The dust bin of a small vacuum cleaner has a filter cassette that the owner lifts out and replaces. Design its frame. Datum: the middle of the frame's rear plane; x across, y down, z toward the dust; mm.
- Pleated paper, 61 × 46 × 9, is potted in the frame for good.
- A loose washable screen, 62.8 × 47.8 × 1.8, lies in front, flush.
- A foam gasket, 66 × 51 outside with a rim 4 wide, is stuck on the rear and pressed on the bin's wall with about 8 N, from 4 thick to 2.8.
- Two rails in the bin push back on the front beyond x = ±29.5. Their faces lie at z = 11.0 at the foot (y = 25.5) and 12.9 at the top. Fillets of 0.8 run along their feet.
- The bin is 72.8 wide inside at its floor. Two ribs stand beyond x = ±33.2, at z 6.2 to 8, in the lowest 25.
- It must not go in back to front.
- 50,000 a year, plus spares.

The rails lean away from the gasket's plane, so the frame becomes a wedge: 11.0 mm deep at its foot and 12.9 mm at its top. It goes in loosely, and squeezes the gasket little by little on its way down.

It is thrown away with its paper, so it should be cheap: moulded ABS, with walls of 2.3 mm round a 61.4 × 46.4 mm opening that leaves 0.2 mm a side for the potting. In front the opening widens to 63.1 × 48.2 mm, 1.85 mm deep. That leaves a ledge on which the loose screen lies flush.

Ears 2.4 mm wide and 2 mm thick stand out at the rear. The right way round, they pass behind the bin's two ribs. Turned round, they land on the ribs and the frame can't go down. At 70.8 mm over the ears it still clears the bin's sides.

Upside down, plain ears pass behind the ribs just the same. The thick end then leaves the foam 13.8 − 12.9 = 0.9 mm at the foot, which a firm push can manage, but the top has 15.7 − 11.0 = 4.7 mm for foam 4 mm thick, and dust gets past the paper there. So each ear has a rib 1.5 mm thick at y = −20, as wide as the ear and reaching forward to z = 10. The right way up, it stays above the bin's ribs; upside down, it lands on them while the frame is still 20 mm too high.

The front edge of the foot is bevelled by about 0.6 mm. The frame leans back 1.5° with the bin's wall, which together with its draft lifts that edge 0.4 mm off the floor. So it clears the 0.8 mm fillets of the rails, and the bevel leads the frame in.

The model, in FreeCAD:

```python
"""Filter frame. The fine filter is potted in it, and the coarse screen lies loose in its front. z points forward, y down. Its ears and their ribs let it go into the bin one way only."""

import math
import FreeCAD as App
import Part
from FreeCAD import Vector

WALL = 2
THIN_WALL = 1.6
LEAST_DRAFT = 0.6
THIN_COVE = THIN_WALL / 2
BIN_DRAFT = 1.5
FILTER_WIDE = 66
FILTER_HIGH = 51
FILTER_DEEP = 11
FILTER_WALL = 2.3
FILTER_WEDGE = BIN_DRAFT + LEAST_DRAFT
KEY_EAR = 2.4
EAR_RIB = 1.5  # on each ear, near the top; upside down, it lands on the bin's ribs
EAR_RIB_Y = -20
EAR_RIB_END = 10
SCREEN_WIDE = 62.8
SCREEN_HIGH = 47.8
SCREEN_THICK = 1.8
SCREEN_SEAT = SCREEN_THICK + 0.05


def tan(degrees):
    return math.tan(math.radians(degrees))


def centred(wide, long, z, radius=0, at=(0, 0)):
    """The wire of a rectangle at height z, with its corners rounded."""
    x, y = wide / 2 - radius, long / 2 - radius
    centres = [Vector(at[0] + i * x, at[1] + j * y, z) for i, j in [(1, 1), (-1, 1), (-1, -1), (1, -1)]]
    if not radius:
        return Part.makePolygon([*centres, centres[0]])
    arcs = [Part.makeCircle(radius, c, Vector(0, 0, 1), 90 * i, 90 * (i + 1)) for i, c in enumerate(centres)]
    edges = []
    for arc, following in zip(arcs, [*arcs[1:], arcs[0]]):
        edges += [arc, Part.makeLine(arc.valueAt(arc.LastParameter), following.valueAt(following.FirstParameter))]
    return Part.Wire(edges)


def drafted(wide, long, radius, z0, z1, draft, at=(0, 0)):
    """The rectangle drawn from z0 to z1, narrowing on the way."""
    inset = (z1 - z0) * tan(draft)
    end = centred(wide - 2 * inset, long - 2 * inset, z1, radius - inset if radius else 0, at)
    return Part.makeLoft([centred(wide, long, z0, radius, at), end], True, True)


def straight(wide, long, radius, z0, z1):
    return Part.Face(centred(wide, long, z0, radius)).extrude(Vector(0, 0, z1 - z0))


def block(x0, x1, y0, y1, z0, z1):
    return Part.makeBox(x1 - x0, y1 - y0, z1 - z0, Vector(x0, y0, z0))


def across(points, x0, x1):
    """A side view (y, z) drawn across from x0 to x1."""
    corners = [Vector(x0, y, z) for y, z in points]
    return Part.Face(Part.makePolygon([*corners, corners[0]])).extrude(Vector(x1 - x0, 0, 0))


FILTER_FRONT = App.Placement(Vector(0, 0, FILTER_DEEP + FILTER_HIGH / 2 * tan(FILTER_WEDGE)),
                             App.Rotation(Vector(1, 0, 0), -FILTER_WEDGE)).toMatrix()

ledge = block(-50, 50, -50, 50, -SCREEN_SEAT, 10).transformed(FILTER_FRONT)
frame = drafted(FILTER_WIDE, FILTER_HIGH, 2, 0, FILTER_DEEP + 3, LEAST_DRAFT).multiFuse([
    straight(FILTER_WIDE + 2 * KEY_EAR, FILTER_HIGH - 5, 1, 0, WALL),
    drafted(FILTER_WIDE + 2 * KEY_EAR, EAR_RIB, 0, WALL, EAR_RIB_END, LEAST_DRAFT, (0, EAR_RIB_Y)),  # the opening parts it into the ears' two ribs
]).removeSplitter()
frame = frame.cut(block(-50, 50, -50, 50, 0, 10).transformed(FILTER_FRONT))
frame = frame.cut(straight(SCREEN_WIDE + 0.3, SCREEN_HIGH + 0.4, 1, 0, FILTER_DEEP + 3).common(ledge))
frame = frame.cut(drafted(FILTER_WIDE - 2 * FILTER_WALL, FILTER_HIGH - 2 * FILTER_WALL, 0.4, 0, FILTER_DEEP + 3, LEAST_DRAFT))
# The foot's front edge is bevelled, which leads it in and clears the coves of the bin's rails.
foot = FILTER_HIGH / 2
frame = frame.cut(across([(foot - THIN_COVE, FILTER_DEEP + 0.1), (foot + 0.1, FILTER_DEEP - THIN_COVE), (foot + 0.1, FILTER_DEEP + 0.1)], -FILTER_WIDE, FILTER_WIDE))

result = frame.removeSplitter()
Part.show(result)
```
